- Holds the rear bearing of the input shaft to a robot's last reducer, in line with that reducer.
- Datum: the wrist face on which the reducer seats, z = 0, positive toward the tool.
- Wrist: bore 24 H7 on the axis; at its mouth a recess of 50.5 mm diameter, 1.6 mm deep.
- Reducer: rear face at z = 0 with a 43 mm pilot recess 5.5 mm deep. An O-ring of 1.5 mm cord lies in a groove 1.15 mm deep between 45 and 49 mm diameter and needs a face to seal on. The reducer must bear on the wrist, not on this part.
- Bearing 688 (8 × 16 × 5) from z = −21.5 to −16.5, with its outer ring stopped on the gear side. A 10.4 mm spacer turns in front of it.
- Turning parts: a 16 mm gear hub ends at z = −23.5, with a 10.4 mm shim between it and the bearing; the wave generator's cam starts at z = 6.
- Load about 120 N across the axis, up to 6,000 rpm, in grease.
- 2,000 a year.

The bearing has to run true to the reducer, so I want both seats cut in one chucking. That makes it a turned part, in 6061-T6: 120 N on a 16 × 5 mm seat is only 1.5 MPa.

A 42.97 mm pilot enters the reducer by 5 mm and a 23.97 mm spigot enters the wrist. The 16 mm bore runs from the front down to a 1 mm lip that stops the outer ring. The lip's 13.5 mm hole clears the turning shim, and the part ends 1 mm short of the gear hub. At the other end it stays 1 mm off the cam.

Between the pilots is a 50 mm flange, wide enough for the O-ring. It is 1.5 mm thick in a 1.6 mm recess, so the reducer still seats on the wrist and the squeezed ring presses the carrier home. It needs no screws of its own.

CAD program (CadQuery, mm):

```python
"""J6 bearing carrier.

z = 0 is the front of the reducer's flange, +z points toward the tool; the wrist face, the brief's datum, lies at z = -10.5.
"""

import cadquery as cq

PLAY = 0.03
LEAD = 0.5
ADAPTER_PILOT = 5
REDUCER_FLANGE, REDUCER_PILOT_D = 10.5, 43
MITRE_BACK = 20
J6_SEAT = 43.5
J6_SHOULDER = J6_SEAT + REDUCER_FLANGE
MITRE_SHIM = 2  # picked to the measured stack, it sets each gear's back from the apex
CROSS_BEARING = MITRE_BACK + MITRE_SHIM
CARRIER_D, CARRIER_FLANGE_D, CARRIER_FLANGE = 24, 50, 1.5


def chamfered(profile):
    """(radius, z) points of a half section given as (diameter, z) corners; a third number chamfers that corner."""
    spots, points = [cq.Vector(p[0] / 2, p[1]) for p in profile], []
    for k, p in enumerate(profile):
        beside = (spots[k - 1], spots[(k + 1) % len(spots)])
        points += [spots[k] + (q - spots[k]).normalized() * p[2] for q in beside] if len(p) > 2 else [spots[k]]
    return [(p.x, p.y) for p in points]


J6_BEARING = CROSS_BEARING - J6_SHOULDER
J6_REAR = -REDUCER_FLANGE
WAVE_REAR = ADAPTER_PILOT - REDUCER_FLANGE
CARRIER = [(13.5, J6_BEARING - 1), (CARRIER_D - PLAY, J6_BEARING - 1, LEAD), (CARRIER_D - PLAY, J6_REAR - CARRIER_FLANGE),
           (CARRIER_FLANGE_D, J6_REAR - CARRIER_FLANGE), (CARRIER_FLANGE_D, J6_REAR), (REDUCER_PILOT_D - PLAY, J6_REAR),
           (REDUCER_PILOT_D - PLAY, WAVE_REAR, LEAD), (16, WAVE_REAR, LEAD), (16, J6_BEARING), (13.5, J6_BEARING)]

result = cq.Workplane("XZ").polyline(chamfered(CARRIER)).close().revolve(360, (0, 0, 0), (0, 1, 0))
```
